In the wrist of a prosthetic hand, the outermost pole of a coaxial socket takes the battery's return current, 6.5 A at the peak, from a sprung plug ring of 7.6 mm. It sits in an acetal body, in a round seat 14 mm across and 2 mm deep; counted from that seat's floor and axis, two spring pins come up from below at a radius of 6.2 mm, opposite each other, and each ends in a solder tail 0.6 mm thick and 2 mm long. The plug goes in and out daily, sometimes damp, nothing may work loose, and 1,200 are needed a year.

The plug brings the spring, so this pole can be a solid ring. Phosphor bronze conducts well enough, solders easily and wears slowly, and nickel plating keeps damp off it. It is turned, 2 mm thick so that it ends flush with its seat, with a 7.6 mm bore for the plug.

It has to stay put in plastic without screws. The outside is 14.09 mm and knurled, so it bites into the 14 mm seat when pressed in.

Two 0.65 mm holes go right through for the solder tails, which share the current at 3.25 A each. The pins are soldered in before the ring is pressed home, so no heat reaches the acetal. About 0.5 mm of metal remains outside each hole, which is enough, because the ring is 3.2 mm wide and the load is only the plug's friction.

The model, in CadQuery:

```python
"""Minus contact.

Z is the seat's axis and points out of the socket; the seat's floor is at Z = 22, not at 0.
The knurl is drawn as a plain cylinder over its crests.
"""

import cadquery as cq

PLASTIC_PRESS = 0.09
CONTACT_T = 2
TAIL_HOLE = 0.65

d, bore, floor = 14, 7.6, 22
edge = 0.1

sleeve = (
    cq.Workplane("XY", origin=(0, 0, floor))
    .circle((d + PLASTIC_PRESS) / 2)
    .circle(bore / 2)
    .extrude(CONTACT_T)
    .faces("|Z")
    .edges()
    .chamfer(edge)
)

pins = (
    cq.Workplane("XY", origin=(0, 0, floor))
    .pushPoints([(0, 6.2), (0, -6.2)])
    .circle(TAIL_HOLE / 2)
    .extrude(CONTACT_T)
)

result = sleeve.cut(pins)
```
